- Conductor inside a sealed SF6 switchgear tank, from a bushing's rod down to the middle bus bar.
- Datum: centre of the M12 hole in the bus bar's top face. The bar is horizontal and 60 mm wide.
- The rod's M12 hole lies 348.5 mm forward and 507 mm up.
- The rod is 30 mm in diameter and rises forward at 10°. It has a vertical flat 50 mm long, whose plane is 43 mm to the left of the datum. The conductor lies on the flat's right side.
- 600 A continuous, 12.5 kA for 1 s.
- Sealed for life: joints can't be retightened.
- 80 a year.

600 A in a 40 x 8 mm section is 1.9 A/mm². A 12.5 kA fault for 1 s warms it by about 9 K. Copper ETP is the plain choice.

The two joint faces stand at right angles: a vertical flat above and a horizontal bar below. Bending a straight bar through the whole route would take several bends in two planes. I cut the route out of 8 mm plate instead. The top leg follows the rod's 10° slope, a diagonal runs rearward and down, and a short leg ends over the bus. Only the foot is then bent, once, with a 12 mm inside radius.

The foot reaches 65 mm from the riser's back face, with its hole at 43 mm. Both holes are 13.5 mm, which leaves some float for M12 bolts. The joint faces stay bare, as copper hardly oxidises in dry, sealed gas, and conical washers keep the bolts tight.

CAD program (CadQuery, mm):

```python
"""Middle riser. The brief's datum lies at (43, 250, 360); x runs to the right, y rearward and z up."""

from math import cos, radians, sin
import cadquery as cq

Z = cq.Vector(0, 0, 1)
CLEAR = {3: 3.4, 4: 4.5, 5: 5.5, 8: 9, 10: 11, 12: 13.5, 16: 18}  # clearance holes
TANK_Y = 250
PIVOT_Z = 850
BUSHING_TILT = 10
ROD_D = 30
BUS_T = 10
BUS_Z = 350
BUS_PITCH = 220
BUS_Y = (TANK_Y - BUS_PITCH, TANK_Y, TANK_Y + BUS_PITCH)
BAR_W = 40
BAR_T = 8
BAR_BEND = 12
RISER_FOOT = 40
TONGUE_T = 10
BRACKET_L = 123
BRACKET_BOLT = 100
ROD_BED = (66, ROD_D + 0.1, 2)
ROD_X = ROD_BED[2] - TONGUE_T / 2


def polar(radius, angle, centre=(0, 0)):
    return centre[0] + radius * cos(radians(angle)), centre[1] + radius * sin(radians(angle))


def beside(line, gap):
    """The line that runs gap to the left of this one."""
    points = [cq.Vector(*p) for p in line]
    normals = [Z.cross(b - a).normalized() for a, b in zip(points, points[1:])]
    moved = [p + (m + n) * (gap / (1 + m.dot(n))) for p, m, n in zip(points, normals[:1] + normals, normals + normals[-1:])]
    return [(p.x, p.y) for p in moved]


def near(*point):
    return cq.selectors.NearestToPointSelector(point)


bus_y = BUS_Y[1]

top = BUS_Z + BUS_T
on_rod = [polar(r, 180 - BUSHING_TILT, (0, PIVOT_Z)) for r in (BRACKET_L, BRACKET_BOLT, 20)]
middle = [on_rod[0], on_rod[-1], (bus_y, top + 130), (bus_y, top + 30)]
inside = beside(middle, -BAR_W / 2)
outside = beside(middle, BAR_W / 2)

bar = (
    cq.Workplane("YZ")
    .polyline(inside + outside[::-1])
    .close()
    .extrude(BAR_T)
    .edges(near(BAR_T / 2, *inside[1]) + near(BAR_T / 2, *inside[2]))
    .fillet(15)
    .edges(near(BAR_T / 2, *outside[1]) + near(BAR_T / 2, *outside[2]))
    .fillet(15 + BAR_W)
)
bolt = cq.Workplane("YZ").pushPoints([on_rod[1]]).circle(CLEAR[12] / 2).extrude(BAR_T)

foot = (
    cq.Workplane("XZ", origin=(0, bus_y, 0))
    .polyline([
        (0, top + 40),
        (0, top),
        (RISER_FOOT + 25, top),
        (RISER_FOOT + 25, top + BAR_T),
        (BAR_T, top + BAR_T),
        (BAR_T, top + 40),
    ])
    .close()
    .extrude(BAR_W / 2, both=True)
    .edges(near(0, bus_y, top))
    .fillet(BAR_BEND + BAR_T)
    .edges(near(BAR_T, bus_y, top + BAR_T))
    .fillet(BAR_BEND)
)
foot_bolt = (
    cq.Workplane("XY", origin=(RISER_FOOT - ROD_X, bus_y, top))
    .circle(CLEAR[12] / 2)
    .extrude(BAR_T)
)

result = bar.cut(bolt).union(foot.cut(foot_bolt))
```
